Filtered exhaust leaves our biosafety cabinet through the roof. This hood gathers it from a wide filter into a round duct collar, at 0.11 m³/s. Volume is 1,000 a year.

Datum: the filter's centre, on the roof's top. The opening in the coated steel roof is 717 x 412 mm. Two angle bars, 32 mm high and 340 mm long, stand on the roof at left and right, with upright faces 722 mm apart; the hood joins them. A pressure tap in the roof, 300 mm right and 238 mm back, must read the pressure inside the hood. The cabinet's rear is 260 mm back and may stand against a wall.

The collar is 220 mm outside, centred 70 mm left. A flat damper, 300 x 290 mm, slides sideways under the hood's top. Its two M4 screws, 130 mm in front of and behind the centre, travel from 50 to 190 mm right.

Fingers and dropped tools must not reach the filter through the collar.

The hood carries only filtered air, so coated 1.2 mm DC01 steel is enough. It is laser cut, folded down on four sides and welded at the corners.

It measures 722 x 457 mm and is 35 mm high. The width fits between the roof bars. The depth reaches 40 mm further back than the opening needs, to cover the pressure tap.

I don't cut a full round hole under the collar. Instead, 240 slots, each 3 mm wide, leave a guard in the hood's own sheet, with no separate grid to fix. Their open area is about 18,000 mm², so the air passes at 0.11 / 0.0180 = 6.1 m/s with the damper clear.

Slots of 7 mm would stop fingers but not every tool. The screwdriver for the damper's M4 screws has a 6 mm shank; dropped down the collar, it could slip through a 7 mm slot and pierce the filter about 50 mm below. A 3 mm slot is half as wide as the shank.

The slots are also short, at most 32 mm, with 4 mm bridges between their ends. The bars beside them are 2 mm wide and, at a yield stress of about 200 N/mm², carry a sideways moment of 200 x 1.2 x 2² / 4 = 240 N mm. With only one bridge, across the middle, they would be 104 mm long and give way at about 8 x 240 / 104 = 18 N, so the falling tip could wedge them apart. At 32 mm it takes about 8 x 240 / 32 = 60 N.

Two more slots, 144 x 4.5 mm and 260 mm apart, guide the damper's screws. A 4 mm screw moves 140 mm in them, and the slot ends stop it at both limits. The damper can be set from above and locked by tightening the same screws.

CAD program (CadQuery, mm):

```python
"""Exhaust hood. The origin is over the filter's centre on the hood's top, 35 mm above the roof; x points right, y back."""

import cadquery as cq

THIN = 1.2
CLEAR = {3: 3.4, 4: 4.5, 5: 5.5, 6: 6.6, 8: 10, 10: 11}  # clearance holes
SEAM = 0.2  # gap at corners, which are welded shut with their bend reliefs; the beads are left out
EXHAUST = (762, 457)
FILTER_RIM = 20
HOOD_H = 35
HOOD_BAY = 40
GUARD_SLOT, GUARD_PITCH, GUARD_SLOTS, GUARD_ROWS = 3, 5, 40, 8 - 2
COLLAR_D = 220
COLLAR_X = -110
EXHAUST_AT = (-40, -260)
DAMPER_X = 170
DAMPER_PITCH = 260
DAMPER_TRAVEL = [-50, 90]


def channel(t, across, along, height):
    """A floor under z = 0 with a wall folded down on either side; the corners are relieved and close for welding."""
    setback = 2 * t
    base = cq.Workplane("XY", origin=(0, 0, -height))
    inside = (
        base.box(across - 2 * t, along - 2 * setback, height - t, centered=(True, True, False))
        .edges("|Y and >Z")
        .fillet(t)
    )
    walls = (  # above the relief it runs on to its neighbours
        base.pushPoints([(-(across - t) / 2, 0), ((across - t) / 2, 0)])
        .box(t, along - 2 * (t + SEAM), height - setback - t, centered=(True, True, False))
    )
    return (
        base.box(across, along - 2 * setback, height, centered=(True, True, False))
        .edges("|Y and >Z")
        .fillet(setback)
        .cut(inside)
        .union(walls)
    )


def lid(t, size, height):
    """An oblong pan with its outer face on z = 0 and its walls down."""
    x, y = size
    ends = channel(t, y, x, height).rotate((0, 0, 0), (0, 0, 1), 90)
    return channel(t, x, y, height).union(ends)


def inset(size, rim):
    return size[0] - 2 * rim, size[1] - 2 * rim


(shut, wide), (width, depth) = DAMPER_TRAVEL, inset(EXHAUST, FILTER_RIM)

# it reaches back over a pressure tap in the roof
hood = lid(THIN, (width, depth + HOOD_BAY), HOOD_H).translate((0, HOOD_BAY / 2, 0))

# slots under the collar guard the filter: too narrow for a screwdriver, and short, so that it can't wedge their bars apart
guard = cq.Workplane("XY")
for k in range(GUARD_SLOTS):
    x = GUARD_PITCH * (k - (GUARD_SLOTS - 1) / 2)
    length = round(((COLLAR_D / 2 - 4) ** 2 - x ** 2) ** 0.5) - 2
    slot_x = COLLAR_X - EXHAUST_AT[0] + x
    row = 2 * (length + 4) / GUARD_ROWS
    guard = guard.pushPoints(
        [(slot_x, row * (j - (GUARD_ROWS - 1) / 2)) for j in range(GUARD_ROWS)]
    ).slot2D(row - 4, GUARD_SLOT, 90)
guard = guard.extrude(-THIN)

damper_x = COLLAR_X - EXHAUST_AT[0] + DAMPER_X + (shut + wide) / 2
damper = (
    cq.Workplane("XY")
    .pushPoints([(damper_x, -DAMPER_PITCH / 2), (damper_x, DAMPER_PITCH / 2)])
    .slot2D(wide - shut + 4, CLEAR[4])
    .extrude(-THIN)
)

result = hood.cut(guard).cut(damper)
```
